- Holds a status lamp under the tail of an unmanned helicopter, where the pilot can see it.
- Datum: where the tail shaft crosses the boom's axis; x to the right, y forward, z up, in mm.
- Lamp: 36 g, 44 mm across, hanging from a flat face at z −30. Its centre is at x −8, y −14, and its two M3 threads are at y −25 and −3.
- Bearing plate: its outer face is at x 24. Two M3 screws that already hold it, at y 42 and 64, z −14, can hold the bracket too.
- The shaft's end turns beside it at 8,100 rpm, with a washer 12.8 mm across.
- Landings at 3 g; rain and spray.
- 200 a year.

The lamp needs a level face and the screws offer an upright one, so one bend does the job. I cut the blank by laser from 2 mm 5052-H32, which folds at a 2 mm inner radius.

The arm is 14 mm deep and runs back along the bearing plate. Its upper edge is 8 mm under the shaft's axis, 1.6 mm clear of the turning washer. At the rear it drops to the fold, and a shelf 36 mm wide reaches in under the shaft. The shelf ends 12 mm past the lamp's centre, with 10 mm corners.

At 3 g the lamp weighs 1.1 N. Its centre is 67 mm behind the middle of the two screws, so they share 71 N mm over 22 mm, about 3 N each. Strength is ample. The thing to test is whether the long arm hums at the shaft's 135 Hz.

CAD program (build123d, mm):

```python
"""Lamp bracket. Hangs the lamp under the tail shaft, by the two lower screws of the right bearing plate. Its origin is on the tail shaft, in the boom's plane."""

from build123d import *

FRAME_T = 2
CLEAR = {2: 2.4, 3: 3.4, 4: 4.5, 5: 5.5, 6: 6.6}  # clearance holes
CASE_X, CASE_Y, CASE_SCREWS, PLATE_T = 18, (36, 70), [(y, z) for y in (42, 64) for z in (-14, 14)], 6
LAMP_X = -8
LAMP_Y = -14
LAMP_Z = -30
LAMP_SCREW = 11
LAMP_SHELF = 18
X, Y, Z = Vector(1, 0, 0), Vector(0, 1, 0), Vector(0, 0, 1)
UP = (Align.CENTER, Align.CENTER, Align.MIN)
CUT = Mode.SUBTRACT
SIDES = (1, -1)


def boss(at, along, d, length, mode=Mode.ADD):
    with Locations(Plane(at, z_dir=along)):
        Cylinder(d / 2, length, align=UP, mode=mode)


def hole(at, along, d, depth):
    boss(at, along, d, depth, CUT)


def pad(sketch, start, end, plane=Plane.XY, mode=Mode.ADD):
    """Extrudes a sketch between two heights over a plane."""
    extrude(plane.offset(start) * sketch, end - start, dir=plane.z_dir, mode=mode)


def outline(corners, radius=0):
    """A polygon with rounded corners: (x, y), or (x, y, its own radius)."""
    with BuildSketch() as sketch:
        with BuildLine():
            Polyline(*[c[:2] for c in corners], close=True)
        make_face()
        for x, y, *own in corners:
            if r := own[0] if own else radius:
                fillet(sketch.vertices().sort_by_distance((x, y, 0))[0], r)
    return sketch.sketch


def rounded(x, y, radius):
    (x0, x1), (y0, y1) = [s if isinstance(s, (tuple, list)) else (-s, s) for s in (x, y)]
    return outline([(x0, y0), (x1, y0), (x1, y1), (x0, y1)], radius)


def fold(at, along, out, angle, length, t):
    """The bend of a sheet round a line, at an inner radius of one thickness. It starts on the side `out` of that line."""
    revolve(Plane(at, x_dir=out, z_dir=out.cross(along)) * rounded((t, 2 * t), length / 2, 0), Axis(at, along), angle)


ALONG = Plane((0, 0, 0), x_dir=Y, z_dir=X)  # sketch in y and z, extruded toward +x
LAMP_ARM_X, LAMP_ARM_SCREWS = CASE_X + PLATE_T, CASE_SCREWS[::2]
LAMP_FOLD = (LAMP_ARM_X - FRAME_T, LAMP_Z + 2 * FRAME_T)  # x and z of the bend's axis


def lamp_arm():
    """The bracket's upright arm, in y and z."""
    back, front, end = LAMP_Y - LAMP_SHELF, LAMP_Y + LAMP_SHELF, CASE_Y[1] - 1
    return outline([(back, LAMP_FOLD[1], 0), (front, LAMP_FOLD[1], 0), (front, -22, 2), (end, -22), (end, -8), (back + 12, -8, 10), (back, -20)], 4)


def lamp_shelf():
    """The bracket's shelf, in x and y."""
    back, front = LAMP_Y - LAMP_SHELF, LAMP_Y + LAMP_SHELF
    return outline([(LAMP_FOLD[0], back), (LAMP_FOLD[0], front), (LAMP_X - 12, front, 10), (LAMP_X - 12, back, 10)])


with BuildPart() as part:
    pad(lamp_arm(), LAMP_ARM_X, LAMP_ARM_X + FRAME_T, ALONG)
    fold((LAMP_FOLD[0], LAMP_Y, LAMP_FOLD[1]), Y, X, 90, 2 * LAMP_SHELF, FRAME_T)
    pad(lamp_shelf(), LAMP_Z, LAMP_Z + FRAME_T)
    for side, (y, z) in zip(SIDES, LAMP_ARM_SCREWS):
        hole((LAMP_ARM_X, y, z), X, CLEAR[3], FRAME_T)
        hole((LAMP_X, LAMP_Y + side * LAMP_SCREW, LAMP_Z), Z, CLEAR[3], FRAME_T)

result = part.part
```
